- Front left corner post of a TV cabinet, which also serves as its foot.
- Datum: floor, case front plane and the post's inner face. Sizes in mm.
- Trim under the top: underside 529 high. The top's edges lie 77 outboard of the inner face and 35 ahead of the front plane.
- Lower rail: meets the inner face from 24 to 64 high and 0 to 22 back. It brings a cam bolt with 11 of thread at 37 high, 14.5 back, and a 6 mm dowel at 54 high, 11 back.
- Side panel: 15 thick, behind the post, inner faces flush. Hinge plates bridge the joint, and their screws, 52 back, must land in the panel at least 10 from its edge.
- Levelling glide: M6 × 25 stud in a pressed insert 12 long for a 9 mm hole. Flange 18 across; pad and flange stand 6 high when closed.
- Load: 450 N down.
- Dark-walnut look, indoors. 10,000 a year.

A pressed-in insert and a visible foot call for solid wood, so the post is planed pine wrapped in walnut paper, 42 wide, 40 deep and 523 long. The load is nothing to it: 450 N on the 190 mm² under the insert's flange is 2.4 MPa, along the grain.

The 40 mm depth comes from the hinges, because it leaves their screws 12 mm from the side panel's front edge. The width keeps the foot well inside the top's edge. The upright edges are rounded to 1 mm.

The glide's hole is 26 mm deep, which takes the whole stud with room to spare, so the pad can close right up. Three dowel holes in the rear face, 200 mm apart, line up the side panel for gluing. The rail's bolt gets a 5 mm pilot 12 deep, and its dowel a hole 11 mm deep above that.

The model, in FreeCAD:

```python
"""Post left. Origin: middle of its underside, 6 above the floor; x toward the inner face, y to the rear, z up."""

import FreeCAD as App
import Part
from FreeCAD import Vector

HEIGHT = 559
BOARD = 15  # MDF, over its walnut paper
EASE = 1  # radius on edges that a hand meets
POST_W, POST_D = 42, 40
LOWER_RAIL_H, TOE = 40, 18
PAD_H = 6
LOWER_RAIL_T = 22
BOLT_PILOT = 5
BOLT_THREAD_L = 11
DOWEL_D = 6
SPARE = 1  # at the floor of a hole
BITE = 10
STUD_L = 25
INSERT_D = 9
POST_DOWELS = (-200, 0, 200)  # from midway between the lower rail's top and the trim
RAIL_BOLT = 13
RAIL_DOWEL = 30
RAIL_Z = PAD_H + TOE
DECK = RAIL_Z + LOWER_RAIL_H
CEILING = HEIGHT - BOARD
SOFFIT = CEILING - BOARD
MID = (DECK + SOFFIT) / 2

post = Part.makeBox(POST_W, POST_D, SOFFIT - PAD_H, Vector(-POST_W / 2, -POST_D / 2, 0))
uprights = [e for e in post.Edges if e.BoundBox.ZLength > 1]
post = post.makeFillet(EASE, uprights)

holes = [Part.makeCylinder(INSERT_D / 2, STUD_L + SPARE)]
# Cam bolt and dowel of the lower rail
holes.append(
    Part.makeCylinder(
        BOLT_PILOT / 2,
        BOLT_THREAD_L + SPARE,
        Vector(POST_W / 2, LOWER_RAIL_T - BOARD / 2 - POST_D / 2, RAIL_Z + RAIL_BOLT - PAD_H),
        Vector(-1, 0, 0),
    )
)
holes.append(
    Part.makeCylinder(
        DOWEL_D / 2,
        BITE + SPARE,
        Vector(POST_W / 2, LOWER_RAIL_T / 2 - POST_D / 2, RAIL_Z + RAIL_DOWEL - PAD_H),
        Vector(-1, 0, 0),
    )
)
# Dowels of the side
for z in POST_DOWELS:
    holes.append(
        Part.makeCylinder(
            DOWEL_D / 2,
            BITE + SPARE,
            Vector(POST_W / 2 - BOARD / 2, POST_D / 2, MID + z - PAD_H),
            Vector(0, -1, 0),
        )
    )

result = post.cut(holes)
Part.show(result)
```
